In a toy robot's chest a battery lies behind the main board. Design the tray that carries it. The datum is midway between two screws on the board's back face; x is across, y up, z backward.

- Cell: soft pouch, 32 by 25 by 6 mm, centred at y = -1.9. Its back belongs at z = 12.8, where a pad presses on it.
- Screws: 2 by 6 mm with heads of 3.8 by 1.6 mm, at x = ±13. They also hold the 1 mm board to bosses in front, and need 4 mm of thread there.
- Push switches sit on the board's front at x = 0, y = 6.6 and -7.1. The board mustn't bend under them.
- Plugs up to 8 mm tall stand on the board's back: one across x = ±4 from y = 12.55 up, one at x = -11.15 to -5.25 from y = 11.2 up, and a row from y = -16.25 down.
- Nothing may cut the pouch.
- 100,000 a year.

Two jobs share one piece: a flat bed for the pouch, and a stiff back for the board. ABS moulds both together, with no side cores.

The bed is at z = 6.8 and 1.3 mm thick. Its pocket is 32.8 by 25.8 mm, with 0.6 mm radii at the foot. The walls stop at z = 12.1, so the pad meets the cell and not the tray.

Below the bed a frame of 1 mm bars reaches 5.5 mm down to the board. Its cross bars run at y = 6.6 and -7.1, straight behind the switches.

The screws bear on 1 mm floors at the bottom of wells, which leaves 6 - 1 - 1 = 4 mm for the bosses. Their heads end 4.2 mm under the cell, so they go in first and the cell covers them.

The upper wall is only 8.8 mm wide, so that the plug beside it passes, and it ends 0.25 mm short of the middle plug. The lower wall is 24 mm wide.

Square edges could cut the pouch where they face it: at the mouths of the wells, the ends of the bed and the walls. All of these are rounded to 0.5 mm. The bed and its side walls are 23.4 mm long, so that the rounds at their ends lie clear of the radii at the pocket's foot; the cell reaches 0.8 mm past them at each end.

The part in CadQuery (millimetres):

```python
"""Cell tray. The cell lies on its flat bed, between its walls. The board's screws hold it, and its frame backs the board behind both switches.

The axes run as in the brief, but its datum lies at (0, 52, -12.2) here."""

import math
import cadquery as cq

RIB_DRAFT = 1.0
RIB = 1.0
ROOT = 0.6  # radius in the tray's inside corners
EDGE = 0.5  # radius on the edges that face the pouch
CLEAR = 2.3
WELL, WELL_TUBE = 4.3, 6.2
SETUP_Z = 58.6
POWER_Z = 44.9
BOARD_T = 1.0
MAIN_FACE, MAIN_SCREWS = 13.2, [(-13, 52), (13, 52)]
CELL_L = 32
CELL_W = 25
CELL_T = 6
CELL_Z = 50.1
CELL_BACK = 0.6
CELL_PLAY, TRAY_WALL, TRAY_LUGS, SCREW_FLOOR = 0.4, 1.3, (4.4, 12), 1  # the lugs: half widths of the tray's upper and lower wall


def tan(degrees):
    return math.tan(math.radians(degrees))


def block(x0, y0, x1, y1, z0, z1, draft=RIB_DRAFT):
    """A drafted rib or pad: its given size at z0, wider toward z1 (narrower, if the draft is negative)."""
    g = (z1 - z0) * tan(draft)
    return (
        cq.Workplane("XY", origin=((x0 + x1) / 2, (y0 + y1) / 2, z0))
        .rect(x1 - x0, y1 - y0)
        .workplane(offset=z1 - z0)
        .rect(x1 - x0 + 2 * g, y1 - y0 + 2 * g)
        .loft(ruled=True)
    )


BOARD_BACK = BOARD_T - MAIN_FACE  # z of the main board's back
TRAY_BED = CELL_BACK - CELL_T

under, top, (upper, lower) = TRAY_BED - TRAY_WALL, CELL_BACK - 0.7, TRAY_LUGS
end, side, (screw_x, screw_y) = CELL_L / 2 + CELL_PLAY, CELL_W / 2 + CELL_PLAY, MAIN_SCREWS[1]
bed = side - 2 * ROOT  # half the length of the bed and its side walls, whose round ends stay clear of the radii at the pocket's foot


def outline(z, g, s):
    """The right half of the frame's rim (s = 1) or its right window (s = -1) at z, where the ribs have grown by g on each side."""
    root = ROOT + 0.2
    half, r = RIB / 2 + g, root + s * g
    x, y0, y1 = screw_x + s * half, POWER_Z - s * half, SETUP_Z + s * half
    left = 0 if s > 0 else half + r
    # The radii between the rib and the screw's tube
    reach, dx = WELL_TUBE / 2 + root, RIB / 2 + root
    dy = math.sqrt(reach**2 - dx**2)
    k = (WELL_TUBE / 2 + g) / reach
    tube_x, tube_y = screw_x + s * dx * k, dy * k

    wire = (
        cq.Workplane("XY", origin=(0, 0, z))
        .moveTo(left, y0)
        .lineTo(x - r, y0)
        .tangentArcPoint((x, y0 + r), relative=False)
        .lineTo(x, screw_y - dy)
        .tangentArcPoint((tube_x, screw_y - tube_y), relative=False)
        .tangentArcPoint((tube_x, screw_y + tube_y), relative=False)
        .tangentArcPoint((x, screw_y + dy), relative=False)
        .lineTo(x, y1 - r)
        .tangentArcPoint((x - r, y1), relative=False)
        .lineTo(left, y1)
    )
    if s < 0:
        wire = (
            wire.tangentArcPoint((half, y1 - r), relative=False)
            .lineTo(half, y0 + r)
            .tangentArcPoint((left, y0), relative=False)
        )
    return wire.close().val()


pocket = (
    block(-end, CELL_Z - side, end, CELL_Z + side, TRAY_BED, top + 1)
    .faces("<Z").edges().fillet(ROOT)
)

growth = (under - BOARD_BACK) * tan(RIB_DRAFT)
rim, window = [
    cq.Solid.makeLoft([outline(BOARD_BACK, 0, s), outline(under, growth, s)], True)
    for s in (1, -1)
]
frame = cq.Workplane(obj=rim).cut(cq.Workplane(obj=window)).mirror("YZ", union=True)

tray = (
    block(-end - TRAY_WALL, CELL_Z - bed, end + TRAY_WALL, CELL_Z + bed, under, top, -RIB_DRAFT)
    .union(block(-upper, CELL_Z, upper, CELL_Z + side + TRAY_WALL, under, top, -RIB_DRAFT))
    .union(block(-lower, CELL_Z - side - TRAY_WALL, lower, CELL_Z, under, top, -RIB_DRAFT))
    .cut(pocket)
)
# The walls' inner edges and ends; the rounds run on down the walls and along the ends of the bed
tray = tray.edges().filter(
    lambda edge: edge.Center().z > TRAY_BED + 1
    and abs(edge.Center().x) < end + 0.9
    and abs(edge.Center().y - CELL_Z) < side + 0.9
).fillet(EDGE)

tray = tray.union(frame)
tray = tray.edges().filter(
    lambda edge: abs(edge.Center().z - under) < 0.01
    and abs(edge.Center().x) < end + 0.5
    and abs(edge.Center().y - CELL_Z) < CELL_W / 2 - 1
).fillet(ROOT)

# The wells in which screw heads lie, sunk from the bed
well_floor = BOARD_BACK + SCREW_FLOOR
depth = TRAY_BED - well_floor
for x, y in MAIN_SCREWS:
    well = cq.Solid.makeCone(WELL / 2, WELL / 2 + depth * tan(RIB_DRAFT), depth, cq.Vector(x, y, well_floor))
    tray = tray.cut(cq.Workplane(obj=well))
tray = tray.cut(
    cq.Workplane("XY", origin=(0, 0, BOARD_BACK))
    .pushPoints(MAIN_SCREWS)
    .circle(CLEAR / 2)
    .extrude(under - BOARD_BACK)
)
tray = tray.edges("%CIRCLE").filter(lambda edge: abs(edge.Center().z - TRAY_BED) < 0.01).fillet(EDGE)  # mouths of the wells

result = tray
```
